- Sleeve that holds the two ball bearings of a drone's tilting tail rotor.
- Bearings: 4 x 9 x 4 mm, flanged. The flange lies on the sleeve's end, and the inner ring stands 1.4 mm beyond that end.
- Rocker: its two cheeks face each other 28.5 mm apart, with one bearing's inner ring against each. It should have about 0.2 mm of end play.
- Holder: a nylon boss, 24.5 mm long with a 12.3 mm bore, which the sleeve enters from behind. Its rear face is the datum along the axis, and the rocker runs only 0.3 mm from the servo's arm, so the sleeve must find its place without a gauge.
- Load: 28 N across the axis, and about 1.3 N m across it when the spinning rotor is tilted fast.
- -35 to +40 °C.
- 40 a year.

Both bearings must stand in line, or the pin binds. Seats printed in the nylon boss wouldn't be true enough. I turn a separate sleeve from 6061-T6 with one bore right through, reamed to 8.99 mm, so the two 9 mm rings press in lightly and share one axis.

The length follows from the rocker: 28.5 - 2 × 1.4 - 0.2 = 25.5 mm. The two rows of balls then run 23.5 mm apart, and 1.3 N m puts some 55 N on each, plus 14 N from thrust.

Outside it is 12 mm, which leaves a 1.5 mm wall and a glue line of 0.15 mm. At the rear a rim of 13.5 mm, 0.5 mm thick, is wider than the boss's bore. The sleeve is pushed in until the rim seats, and that sets the gap at the servo while the glue is still wet. Chamfers of 0.3 mm at both ends of the bore lead the bearings in.

The part in FreeCAD (millimetres):

```python
"""Bearing housing. Its origin is the middle of its length, and z points forward: the boss's rear face, where the rim seats, lies at z = -12.25."""

import FreeCAD as App
import Part
from FreeCAD import Vector

LEAD_IN = 0.3
BEARING_SEAT = 8.99
HOUSING_D = 12
HOUSING_L = 25.5
HOUSING_RIM_D, HOUSING_PROUD, RIM_EDGE = 13.5, 0.5, 0.2  # the housing stands out of its boss at both ends, at the rear with a rim

# One bore holds both bearings of the tail hinge in line. The rim seats on the boss, and so sets the rocker's gap to the servo's arm
rear = Vector(0, 0, -HOUSING_L / 2)
housing = Part.makeCylinder(HOUSING_D / 2, HOUSING_L, rear)
housing = housing.cut(Part.makeCylinder(BEARING_SEAT / 2, HOUSING_L, rear))
housing = housing.makeChamfer(LEAD_IN, [e for e in housing.Edges if isinstance(e.Curve, Part.Circle)])

rim = Part.makeCylinder(HOUSING_RIM_D / 2, HOUSING_PROUD, rear)
rim = rim.cut(Part.makeCylinder(HOUSING_D / 2 - 2 * LEAD_IN, HOUSING_PROUD, rear))
housing = housing.fuse(rim).removeSplitter()
rim_edges = [
    e for e in housing.Edges
    if isinstance(e.Curve, Part.Circle)
    and e.Curve.Radius > (HOUSING_D + HOUSING_RIM_D) / 4
    and e.CenterOfMass.z < rear.z + HOUSING_PROUD / 2
]
housing = housing.makeChamfer(RIM_EDGE, rim_edges)

result = housing
Part.show(result)
```
